At the tail of a racing quadcopter, a video antenna and two receiver aerials need a mount that survives tumbles. It can use two upright posts, 5.2 mm in diameter for 7 mm at each end and slimmer between, 20 mm apart, standing between plates 30 mm apart. The top plate's rear edge is notched between the posts: the notch is 11 mm wide on the line through their axes and flares to 24.4 mm at 6.2 mm behind it. The antenna's round head is 17.5 mm across. It must point back and up behind the posts, and its SMA plug, 9.2 mm across its corners, must pass through from behind. The aerials run in 3 mm tubes that point forward and outward, at right angles to each other and low down, clear of the propellers. A knock presses down on the antenna's seat with 50 N, about 18 mm behind the posts. The workshop makes 500 a year, and its printers take no soft material.

One elastic piece can grip all five round things without a screw, so I choose TPU, injection moulded because it cannot be printed here. Two sleeves slide over the posts. Three ribs in each, on a 5.0 mm circle, stretch over the post's ends. The sleeves are 30.2 mm long, so the plates squeeze them too. They bear on the posts' thick ends, whose middles are 23 mm apart, so the knock's moment, 50 x 18 = 900 N mm, becomes 900 / 23 / 2, about 20 N at each end of each post.

The cup leans 42 degrees above level. Its 17.3 mm bore stretches over the antenna head, and a 9.3 mm hole in its floor passes the plug. Each aerial socket guides its tube at 3.2 mm, then grips it at 2.85 mm after a lead-in.

For the mould, the sleeves, struts and cup have 0.5 degree of draft. The 4.2 mm struts are cored by a slot from below, so that they cool evenly. The slot's broad sides are up to 11 mm deep, and parallel ones would drag on the mould's core all the way out. So they have 0.5 degree each too, 0.1 mm over that depth, and the slot narrows from 1.6 mm at its mouth to 1.4 mm at its deepest.

The part in build123d (millimetres):

```python
"""Antenna holder. The origin is midway between the posts, 30 mm in front of them, at the height of the sleeves' foot; y runs backward and z up."""

import math
from build123d import *

POST_L = 30
REAR_POST = (10, 30)
LEAD_IN = 0.3
DRAFT = 0.5  # degrees, on the mouldings
TAPER = math.tan(math.radians(DRAFT))
POST_D = 5.2
SLEEVE_D, SLEEVE_TIP_D, SHOULDER_H = 7.7, 6.9, 29.3
SLEEVE_SQUEEZE = 0.2  # between the plates
SLEEVE_L = POST_L + SLEEVE_SQUEEZE
SLEEVE_BORE, SLEEVE_MOUTH_D, SLEEVE_LEAD_L = 5.6, 5.9, 2
RIB_BORE, RIB_R, RIB_N = POST_D - 0.2, 0.4, 3  # ribs in each sleeve, which stretch it over both ends of its post
CUP_AT, CUP_LEAN, CUP_D, CUP_L, CUP_RIM_R = (39.3, 27.8), 42, 20, 12.3, 0.4
ANTENNA_D = 17.5  # head of the video antenna
CUP_BORE, CUP_FLOOR = ANTENNA_D - 0.2, 2  # stretches over that head
COAX_D = 9.3  # passes a standard SMA plug
STRUT_X, STRUT_T = 4.8, 4.2
STRUT = [(29.8, 35), (30, 19), (33, 19), (42, 23), (42, 26), (34, 35)]
STRUT_SLOT, STRUT_SLOT_W = [(33.2, 18), (33.3, 28), (35.9, 28), (36, 35), (43, 35), (43, 18)], 1.6  # cores each strut from below; the width is at the strut's foot
STRUT_NOTCH_Y, STRUT_NOTCH_R = 45.8, 13.5  # in front of this arc the struts stay under the top plate
AERIAL_MOUTH, AERIAL_H, AERIAL_SWEEP = (17, 32.6), 5, -45
AERIAL_D = 3
AERIAL_BORE = 2
SOCKET_D, SOCKET_L = 4.8, 7.5
SOCKET_BORE, SOCKET_DEPTH = 3.2, 6.5
GRIP_D, GRIP_L, GRIP_LEAD = AERIAL_D - 0.15, 2.7, 15  # the socket's end stretches over the tube, after a lead-in of so many degrees
WEB_T, WEB_H = 3, 4
WEB = [(3, AERIAL_H - WEB_H / 2), (6.5, AERIAL_H - WEB_H / 2), (6.5, AERIAL_H + WEB_H / 2), (4.2, AERIAL_H + WEB_H / 2), (3.9, SHOULDER_H),
       (3, SHOULDER_H)]  # (reach from the sleeve's axis, height); it runs up the sleeve as a rib, for draft above the socket


def step(point, angle, distance):
    return (point[0] + distance * math.cos(math.radians(angle)), point[1] + distance * math.sin(math.radians(angle)))


def half_section(plane, points):
    """A face to revolve about a plane's normal; a point is (radius, height)."""
    return Face(Wire.make_polygon([plane.from_local_coords((r, 0, z)) for r, z in points])), Axis(plane.origin, plane.z_dir)


CUP_PLANE = Plane((0, *CUP_AT), x_dir=(1, 0, 0), z_dir=(0, *step((0, 0), CUP_LEAN, 1)))


def aerial_plane(side):
    """At the mouth of an aerial socket, looking out along the tube."""
    dx, dy = step((0, 0), AERIAL_SWEEP, 1)
    return Plane((side * AERIAL_MOUTH[0], AERIAL_MOUTH[1], AERIAL_H), x_dir=(0, 0, 1), z_dir=(side * dx, dy, 0))


def web_plane():
    """Upright through the right sleeve's axis, square to its aerial."""
    return Plane((*REAR_POST, 0), x_dir=(*step((0, 0), AERIAL_SWEEP + 90, 1), 0), z_dir=aerial_plane(1).z_dir)


sleeve, socket, middle = Plane((*REAR_POST, 0)), aerial_plane(1), SLEEVE_L / 2
top, foot = STRUT[0][1], STRUT[1][1]
lean = (top - foot) * TAPER
grip = GRIP_L - SOCKET_DEPTH
lead = (SOCKET_BORE - GRIP_D) / 2 / math.tan(math.radians(GRIP_LEAD))
slot_x, mouth = STRUT_X + STRUT_T / 2, STRUT_SLOT_W / 2
with BuildPart() as core:  # fills a strut's slot, with draft on its broad sides
    with BuildSketch(Plane.YZ.offset(slot_x)):
        Polygon(*STRUT_SLOT, align=None)
    extrude(amount=STRUT_SLOT_W, both=True)
    with BuildSketch(Plane.XZ):
        Polygon((slot_x - mouth + lean, top), (slot_x - mouth, foot), (slot_x + mouth, foot), (slot_x + mouth - lean, top), align=None)
    extrude(amount=-STRUT_NOTCH_Y, mode=Mode.INTERSECT)
with BuildPart() as part:
    # Strut
    with BuildSketch(Plane.XZ):
        Polygon((STRUT_X, top), (STRUT_X + lean, foot), (STRUT_X + STRUT_T - lean, foot), (STRUT_X + STRUT_T, top), align=None)
    extrude(amount=-STRUT_NOTCH_Y)
    with BuildSketch(Plane.YZ):
        Polygon(*STRUT, align=None)
    extrude(amount=CUP_D, mode=Mode.INTERSECT)
    with BuildSketch(Plane.XY.offset(SHOULDER_H)):
        with Locations((0, STRUT_NOTCH_Y)):
            Circle(2 * STRUT_NOTCH_R)
            Circle(STRUT_NOTCH_R, mode=Mode.SUBTRACT)
    extrude(amount=CUP_L, mode=Mode.SUBTRACT)
    add(core.part, mode=Mode.SUBTRACT)
    split(bisect_by=CUP_PLANE, keep=Keep.BOTTOM)
    # Sleeve, with its ribs and their lead-in
    revolve(*half_section(sleeve, [(0, 0), (SLEEVE_D / 2 - SHOULDER_H * TAPER, 0), (SLEEVE_D / 2, SHOULDER_H), (SLEEVE_TIP_D / 2, SLEEVE_L), (0, SLEEVE_L)]))
    with BuildSketch(web_plane()):
        Polygon(*WEB, align=None)
    extrude(amount=WEB_T / 2, both=True)
    revolve(*half_section(sleeve, [(0, 0), (SLEEVE_BORE / 2, 0), (SLEEVE_BORE / 2 - middle * TAPER, middle), (SLEEVE_BORE / 2, SLEEVE_L), (0, SLEEVE_L)]), mode=Mode.SUBTRACT)
    for n in range(RIB_N):
        rib = Plane((*step(REAR_POST, 90 + 360 * n / RIB_N, RIB_BORE / 2 + RIB_R), 0))
        revolve(*half_section(rib, [(0, 0), (RIB_R, 0), (RIB_R + middle * TAPER, middle), (RIB_R, SLEEVE_L), (0, SLEEVE_L)]))
    revolve(*half_section(sleeve, [(0, 0), (SLEEVE_MOUTH_D / 2, 0), (RIB_BORE / 2 - 0.1, SLEEVE_LEAD_L), (0, SLEEVE_LEAD_L)]), mode=Mode.SUBTRACT)
    # Aerial socket
    with BuildSketch(socket):
        Circle(SOCKET_D / 2)
    extrude(amount=-SOCKET_L)
    revolve(*half_section(socket, [(0, 0), (SOCKET_BORE / 2 + LEAD_IN, 0), (SOCKET_BORE / 2, -LEAD_IN), (SOCKET_BORE / 2, grip + lead), (GRIP_D / 2, grip), (GRIP_D / 2, -SOCKET_DEPTH),
                                   (AERIAL_BORE / 2, -SOCKET_DEPTH), (AERIAL_BORE / 2, -SOCKET_L), (0, -SOCKET_L)]), mode=Mode.SUBTRACT)
    mirror(about=Plane.YZ)
    # Cup
    revolve(*half_section(CUP_PLANE, [(COAX_D / 2, 0), (CUP_D / 2, 0), (CUP_D / 2 - CUP_L * TAPER, CUP_L), (CUP_BORE / 2 + LEAD_IN, CUP_L), (CUP_BORE / 2, CUP_L - 3 * LEAD_IN),
                                      (CUP_BORE / 2 - (CUP_L - CUP_FLOOR) * TAPER, CUP_FLOOR), (COAX_D / 2, CUP_FLOOR)]))
    fillet(part.faces().sort_by(Axis(CUP_PLANE.origin, CUP_PLANE.z_dir))[-1].outer_wire().edges(), CUP_RIM_R)

result = part.part
```
